Hanging from a manipulator's wrist is an upright member that carries the tilting tool. I need that member. Heights count down from the top of the wrist flange.

The flange is 12 mm thick, and a foot plate for the tool's pivot starts at 548 mm. Both are welded on and close the ends. A 35 mm square handle bar is welded to the rear face, centred 530 mm down. A cylinder mount is clamped round the member at 249 mm by bolts ±50 mm from its centre, 10 mm thick. Two keys welded to the rear face, 62 mm above and below the mount's centre, hold it in height. The cylinder pushes with 6.1 kN along a line 128 mm behind the axis and 84 mm to one side, and the pivot below takes the reaction. Work standing on end adds 440 N m. A hose clip needs an M5 screw on one side face, 385 mm down and 16 mm off centre. The shop is damp with coolant. Make 60 a year.

Bending comes from two directions at once, and a clamp has to grip flat faces, so square tube is the natural section. The clamp bolts leave 90 mm between them; 80 × 80 mm tube fits with 5 mm on each side.

The cylinder's offsets give 781 N m and 512 N m. With the 440 N m from the work and the direct pull, an 8 mm wall stays below 50 MPa. The thick wall also keeps the faces from denting under the clamp and holds the M5 thread for the hose clip directly.

The tube is sawn to 536 mm, the distance between flange and foot plate. Since both ends are welded shut, a 6 mm hole vents it. Left open, it would let in coolant, which would stand up to 52 mm deep on the foot plate, against bare steel. So a 6 mm plastic plug closes it after coating, and the hose clip's screw closes the M5 thread, the only other way in. The tube is S355, coated together with its weldment.

The part in CadQuery (millimetres):

```python
"""Post, lying along X: x counts down from the flange's top, and z points to the front."""

import cadquery as cq

TUBE = 80
POST_WALL = 8
POST_FLANGE_T = 12
POST_END = 548
POST_CLIP = (16, 385)
POST_VENT = (20, 493)  # closed with a 6 mm plastic plug after coating


def box_section(side, wall, start, end):
    """EN 10219 square tube, along X from start to end."""
    section = cq.Workplane("YZ", origin=(start, 0, 0))
    inside = side - 2 * wall
    bore = section.rect(inside, inside).extrude(end - start).edges("|X").fillet(wall)
    return section.rect(side, side).extrude(end - start).edges("|X").fillet(2 * wall).cut(bore)


tube = box_section(TUBE, POST_WALL, POST_FLANGE_T, POST_END)

result = (
    tube
    .copyWorkplane(cq.Workplane("XZ", origin=(POST_CLIP[1], -TUBE / 2, POST_CLIP[0])))
    .hole(5, POST_WALL)  # M5
    .copyWorkplane(cq.Workplane("XY", origin=(POST_VENT[1], POST_VENT[0], TUBE / 2)))
    .hole(6, POST_WALL)
)
```
